A spraying drone lands on two skids of 22 mm aluminium tube, and each of the four tube ends needs a foot that softens the touch and keeps mud out of the tube. The tube lies level, and 95 mm from its end begins a joint sleeve 29 mm across, which should stay off flat ground; a hard landing puts 343 N on each foot. Stones, water and spray residue are normal, a worn foot is changed at the depot by hand, and 1,200 are needed a year.

A soft sleeve answers all of it: it cushions, closes the tube and holds by its own stretch. Dense foam is light and elastic enough to be pushed on without glue or clamp. It is blown from a slug in a mould, over a pin that forms the bore.

The bore is 21.4 mm for the 22 mm tube, so the foot grips by 0.6 mm. It covers 86 mm of tube, which leaves 9 mm to the joint sleeve. Over the tube's projected width, 343 N is 343 / (86 × 22) = 0.18 MPa.

Outside it measures 34 mm, which lifts the 29 mm sleeve 2.5 mm off flat ground. A harder blow squeezes the foam until the sleeve touches too. The closed end is 6 mm thick, because the tube's edge would cut a thin one, and its rim is rounded to 4 mm so that it slides over stubble.

The model, in FreeCAD:

```python
"""Foot. z = 0 is its open end, and z runs out along the tube, whose end lies at z = 86."""

import FreeCAD as App
import Part
from FreeCAD import Vector

GEAR_D = 22
FOOT_D, FOOT_L, FOOT_END = 34, 92, 6

foot = Part.makeCylinder(FOOT_D / 2, FOOT_L)
foot = foot.makeFillet(4, [e for e in foot.Edges if e.CenterOfMass.z > FOOT_L - 0.01])
foot = foot.cut(Part.makeCylinder((GEAR_D - 0.6) / 2, FOOT_L - FOOT_END, Vector(0, 0, 0), Vector(0, 0, 1)))  # stretches over the skid

result = foot
Part.show(result)
```
